- Presses a meter wire of 1 to 6 mm² onto a flat terminal strip, and lifts with its screw to let the wire in.
- Datum: screw axis and the strip's top.
- Screw: neck 3.1 mm thick and 1.65 mm long, between the thread and a 45° cone under a 7 mm head. Pull 1,500 N.
- Strip: upright stop 7.2 mm from the axis, with a 1.2 mm radius at its foot. The wire lies along the stop, about 4.9 mm from the axis.
- Pocket: wall 4.7 mm behind the axis, roof 12.1 mm up. The wire enters through an end wall 6.6 mm from the axis, by an opening that reaches 6.7 mm up.
- The wire must not pass over the plate or slip down beside it; a 1 mm² wire is 1.13 mm thick.
- 200,000 a year.

With its heel 4.1 mm behind the screw, the plate puts 1,500 x 4.1/9.0 = 680 N on the wire. That bends it at the screw by 680 x 4.9 = 3,300 N·mm. A flat 1.2 mm plate, weakened by its slot, would see about 1,600 MPa. Two flanges, 5.8 mm high, make it a channel and bring this to about 205 MPa. They also stand across the entry, so a wire cannot go in above the plate.

An open fork, 3.4 mm wide, slips onto the neck from the side. Its closed end limits how far the plate can draw back: the gap at the stop is 0.6 mm, and 1.05 mm at worst before thread play, less than the smallest wire.

C45 strip is stamped soft, then hardened, so the screw's cone does not dig in, and zinc plated. Two shallow grooves coined across the wire improve the grip.

The model, in CadQuery:

```python
"""Clamp plate. A forked channel, its jaw on z = 0. The flanges stiffen it, guard the entry, and keep it level along the strip's cheek."""

import cadquery as cq

PLATE_X, PLATE_L, PLATE_T, PLATE_BEND, FORK_W, FORK_END = (-4.1, 6.6), 12, 1.2, 1.8, 3.4, 2  # the fork's end keeps the toe at the cheek
GUARD_X, GUARD_H, GUARD_R = (-1, 7.1), 5.8, 0.8  # the guards shut the entry over the plate
GROOVE, GROOVE_X, GROOVE_PITCH = (2.4, 0.8, 0.2), 4.5, 2.7

(heel, toe), bend = PLATE_X, PLATE_T + PLATE_BEND

channel = (
    cq.Workplane("XY")
    .box(2 * PLATE_L, PLATE_L, GUARD_H, centered=(True, True, False))
    .edges("|X and <Z").fillet(bend)
)
inside = (
    cq.Workplane("XY", origin=(0, 0, PLATE_T))
    .box(2 * PLATE_L, PLATE_L - 2 * PLATE_T, GUARD_H, centered=(True, True, False))
    .edges("|X and <Z").fillet(PLATE_BEND)
)

side = (
    cq.Workplane("XZ", origin=(0, PLATE_L, 0))
    .polyline([(heel, 0), (toe, 0), (toe, bend), (GUARD_X[1], GUARD_H), (GUARD_X[0], GUARD_H), (heel, bend)])
    .close()
    .extrude(2 * PLATE_L)
    .edges("|Y and >Z").fillet(GUARD_R)
)

fork = cq.Workplane("XY").moveTo(heel, 0).slot2D(2 * (FORK_END - heel), FORK_W).extrude(PLATE_T)

# coined across the wire
grooves = (
    cq.Workplane("XY", origin=(GROOVE_X, 0, 0))
    .rarray(1, GROOVE_PITCH, 1, 2)
    .box(*GROOVE, centered=(True, True, False))
)

result = channel.cut(inside).intersect(side).cut(fork).cut(grooves)
```
